A camera drone's landing leg hangs under a 10 mm square aluminium arm, held by two of these clips 41 mm apart along it. At each clip the leg has a lug under the arm, 9.3 mm wide, 7.5 mm long and 10 mm deep, with a 2.7 mm cross hole 11 mm below the arm's axis. When the foot, 113 mm further out than the outer clip, lands with 80 N, the leg levers about that clip and pulls the inner one down with about 220 N. The clip must not slide along the arm, and a hire clerk must be able to free the leg with hand tools. The fleet takes 1,600 clips a year, used outdoors.

The pull of 220 N runs from the lug up both sides of the arm and over its top, so the clip is an inverted U. At 1,600 a year it pays to mould it in PA6, with a side pin for each cheek's screw hole.

The cheeks are about 2 mm thick and 7.5 mm long. At the screw hole they leave some 20 mm² together, so the pull gives about 11 MPa. The roof is 3 mm thick, with rounded outer corners.

One M2.5 cross screw does two jobs: it carries the lug and draws the cheeks together. The channel for the lug is 9.7 mm wide against 9.3, which leaves room to tighten. The pocket for the arm is 9.9 mm wide, 0.1 under the tube, so the clip grips before the screw is tight.

The outside and the lug channel have 1 degree of draft from the middle. The gripping faces have none, so that they bear on the tube over their full length.

CAD program (build123d, mm):

```python
"""Leg clip. Straddles the arm; its screw passes through the leg's lug and draws the cheeks onto the tube. z runs along the arm."""

from build123d import *

TUBE = 10
M25_CLEAR = 2.7
LEG_WIDTH = 9.6
LEG_DRAFT = 1
LUG_DEPTH = 10
CLIP_LENGTH, CLIP_WALL, CLIP_ROOF, CLIP_SCREW = 7.5, 2, 3, -11
CLIP_GRIP = 0.1  # the clip is so much narrower than the tube
TAB_PLAY = 0.1
CUT = Mode.SUBTRACT

low = -TUBE / 2 - LUG_DEPTH
with BuildPart() as clip:
    with BuildSketch() as outline:
        with Locations((0, low)):
            Rectangle(TUBE + 2 * CLIP_WALL, LUG_DEPTH + TUBE + CLIP_ROOF, align=(Align.CENTER, Align.MIN))
            fillet(outline.vertices().group_by(Axis.Y)[-1], CLIP_ROOF)
            Rectangle(LEG_WIDTH + TAB_PLAY, LUG_DEPTH, align=(Align.CENTER, Align.MIN), mode=CUT)
    extrude(amount=CLIP_LENGTH / 2, taper=LEG_DRAFT)
    mirror(about=Plane.XY)
    Box(TUBE - CLIP_GRIP, TUBE, CLIP_LENGTH, mode=CUT)  # the faces that grip have no draft
    with Locations(Plane.YZ), Locations((CLIP_SCREW, 0)):
        Hole(M25_CLEAR / 2)

result = clip.part
```
